While a gait trainer moves a patient's legs, the forearms rest on two long cushions. Design the cushion; one shape serves both sides.

- It is carried by a flat aluminium plate, 106 mm wide with 21 mm corner radii. Datum: the plate's top face on its centre line. The plate runs from y = -229 mm (front) to y = +182 mm. It has two windows on its centre line, 44 mm wide, from y = -186 to -59 mm and from y = -31 to +80 mm. The plate is 4 mm thick and lies on a flat support 60 mm wide, which closes the windows from below.
- Two M5 screw tips stand 1 mm above the plate, at x = 14, y = -200 and at x = -14, y = -45 mm.
- The foot of a hand grip begins at y = -268 mm; leave room for the fingers behind it.
- The plate's edges must not be felt.
- Load: up to 400 N, when a patient leans on one forearm.
- Sweat and daily disinfectant; no open pores or stitching.
- 200 a year.

Upholstery over cut foam would bring the stitching that the brief forbids. Self-skinning foam, poured into a closed mould, comes out with its own sealed surface, and one simple mould serves both sides.

The pad is nominally 112 mm wide and 417 mm long, 3 mm more than the plate on every side, so the plate's edge is hidden. Its front end stays 35 mm behind the grip's foot.

It is 44 mm thick. On a forearm's print of about 90 x 250 mm, 400 N is 0.018 MPa. Soft cushion foam, which gives by 40% at some 0.004 MPa, would bottom on the plate. The pad must be poured in a firmer grade that takes at least 0.02 MPa at 40%. Up to 222 mm of the print's length lies over the windows, where the foam first sinks 4 mm onto the support. When the arm has sunk 17.6 mm, the foam over the plate is squeezed by 40% and bears 12700 mm² x 0.02 MPa = 254 N; over the windows it is squeezed by 31% and bears at least 9800 mm² x 0.0155 MPa, some 150 N. That is just over 400 N in all, so the pad sinks by less than 18 mm, and 26 mm of foam stays over the plate and the edges of its windows. The top edge is rounded to 14 mm where the arm lies across it.

The mould parts at the underside, so the sides lean in by about 2° toward the top and the pad draws out. A shallow step runs round the sides 29 mm up, and each corner has a slim upright rib.

Two recesses underneath, 10 mm wide and 4 mm deep, clear the screw tips, and the flat underside is glued to the plate all round its windows.

The part in OpenSCAD (millimetres):

```openscad
// Arm pad.

$fn = 96;

PAD_W = 112;
PAD_H = 44;
PAD_Y = [-232, 185];
PAD_SCREWS = [[14, -200], [-14, -45]];

PAD_R = 24;         // plan corner radius
PAD_INSET = 1.5;    // draft of the wall over the full height
PAD_FILLET = 14;    // top edge
SKIRT_H = PAD_H - 15;
eps = 0.01;

// Children at the centres of the plan's corner arcs, moved out diagonally.
module at_corners(out = 0) {
    d = out * cos(45);
    for (x = [-PAD_W / 2 + PAD_R - d, PAD_W / 2 - PAD_R + d],
         y = [PAD_Y[0] + PAD_R - d, PAD_Y[1] - PAD_R + d])
        translate([x, y, 0]) children();
}

// Half section of a corner: drafted wall, rounded into the top.
module corner_profile() {
    draft = atan(PAD_INSET / PAD_H);
    cz = PAD_H - PAD_FILLET;
    cx = PAD_R - cz * tan(draft) - PAD_FILLET / cos(draft);
    steps = 24;
    polygon(concat(
        [[0, 0], [PAD_R, 0]],
        [for (i = [0 : steps])
            let (a = draft + (90 - draft) * i / steps)
            [cx + PAD_FILLET * cos(a), cz + PAD_FILLET * sin(a)]],
        [[0, PAD_H]]
    ));
}

module pad_reliefs() {
    for (at = PAD_SCREWS)
        translate([at[0], at[1], -eps])
            cylinder(r1 = 5 + eps / 4, r2 = 4, h = 4 + eps);
}

module pad_body() {
    hull() at_corners() rotate_extrude() corner_profile();
    hull() at_corners() cylinder(r1 = PAD_R + 0.8, r2 = PAD_R - 0.2, h = SKIRT_H);
    at_corners(PAD_R - 0.2) cylinder(r1 = 2.6, r2 = 1.6, h = PAD_H - 16);
}

difference() {
    pad_body();
    pad_reliefs();
}
```
